- Job: the starboard carrying grip of a 25.5 kg underwater vehicle, used with wet or gloved hands.
- Datum: the rear of two M6 threads in the outer face of a side beam. The second is 244 mm ahead, at the same height.
- A flanged steel sleeve goes over each screw: 9 mm outside, 35 mm long, flange 13 × 1.5 mm.
- The shell stands about 20 mm outboard of the beam's face. It has a finger recess from 59 to 219 mm ahead of the datum, above the threads. At each thread it has an opening for a foot, 23 mm wide, from 9.5 mm below the thread to 9 mm above.
- A round thruster guard lies below the grip, its axis 70 mm outboard and 46 mm below the threads. It starts 20 mm ahead of the datum, 138 mm across, and widens to 145 mm at 93 mm.
- Load: 400 N at mid-grip, mostly outward, with the vehicle hanging from one hand.
- Sea water and sun; 100 a year.

The grip has to rise over the thruster guard and still leave room for fingers, so I lean it 30° outboard above its two feet. That shape would need a mould with slides; at 100 a year I print it in PA12 powder and dye it black.

The bar is 21 mm thick and about 18 mm deep, with 4 mm rounded edges for the hand. Its rear leg narrows to about 10 mm where it passes the guard, and that is the weakest section. The in-plane share of the load is 277 N. Over roughly 220 mm, with both feet held and the pull in the middle, the corner carries up to 277 × 220/8 = 7,600 N mm, or 24 MPa on 21 × 10.2 mm with rounded edges (315 mm³). The sideways share is 288 N. Half of it goes down the rear leg, with a lever of about 25 mm: 3,600 N mm on 630 mm³, or 6 MPa more. Together I estimate 30 MPa, about 60% of the nylon's 48 MPa, to be load-tested.

The feet are 21 × 17 mm blocks, bored 9.3 mm for the sleeves. The steel carries the screws' preload, which bare nylon would lose by creep.

CAD program (CadQuery, mm):

```python
"""Starboard handle. x runs ahead, y to port, z up; the brief's datum, the rear thread, is at (275, -118, 165)."""

import math
import cadquery as cq

HANDLE_OUTLINE = [(264, 160), (264, 172), (278, 174), (283, 189), (305, 213), (346, 214), (352, 213), (478, 220), (487, 223), (511, 223), (519, 205), (520, 188), (527, 160),
                  (511, 160), (505, 193), (486, 195), (470, 203), (365, 198), (301, 195), (293, 184), (286, 160)]  # x, z
HANDLE_AT, HANDLE_LEAN, HANDLE_THICK, HANDLE_FEET = (144, 170), 30, 21, (275, 519)
HANDLE_FOOT, HANDLE_SLEEVE = (21, 17, 40), (9, 35, 13, 1.5)  # width, height, length; the sleeve in it: diameter, length, its flange's diameter and thickness
SIDE_Z = 165
SIDE_OUT = 118


def outline(points, rounded):
    """A closed sketch through the points; rounded: {index of a corner: radius}."""
    sketch = cq.Sketch().polygon([*points, points[0]])
    for k, r in rounded.items():
        sketch = sketch.vertices(cq.selectors.NearestToPointSelector((*points[k], 0))).fillet(r).reset()
    return sketch


def starboard_handle():
    y, z = HANDLE_AT
    lean = math.radians(HANDLE_LEAN)
    plane = cq.Plane(origin=(0, -y, z), xDir=(1, 0, 0), normal=(0, -math.cos(lean), -math.sin(lean)))
    points = [(x, (h - z) / math.cos(lean)) for x, h in HANDLE_OUTLINE]
    corners = {1: 5, 2: 5, 3: 20, 4: 22, 5: 10, 6: 10, 7: 12, 8: 12, 9: 12, 10: 30, 11: 30, 14: 6, 15: 15, 16: 15, 17: 60, 18: 8, 19: 20, 0: 5, 12: 5, 13: 5, 20: 5}
    handle = (
        cq.Workplane(plane)
        .workplane(offset=-HANDLE_THICK / 2)
        .placeSketch(outline(points, corners))
        .extrude(HANDLE_THICK)
        .faces(cq.selectors.ParallelDirSelector(plane.zDir))
        .edges()
        .fillet(4)
    )

    feet = [(x, SIDE_Z) for x in HANDLE_FEET]
    width, height, reach = HANDLE_FOOT
    foot = (
        cq.Workplane("XZ", origin=(0, -SIDE_OUT, 0))
        .pushPoints(feet)
        .rect(width, height)
        .extrude(reach)
        .edges("|Y")
        .fillet(3)
    )

    d, length, flange, thick = HANDLE_SLEEVE
    seat = thick - SIDE_OUT - length
    flange_bore = cq.Workplane("XZ", origin=(0, seat, 0)).pushPoints(feet).circle((flange + 0.6) / 2).extrude(180 + seat)
    sleeve_bore = cq.Workplane("XZ", origin=(0, -100, 0)).pushPoints(feet).circle((d + 0.3) / 2).extrude(79)
    return handle.union(foot).cut(flange_bore).cut(sleeve_bore)


result = starboard_handle()
```
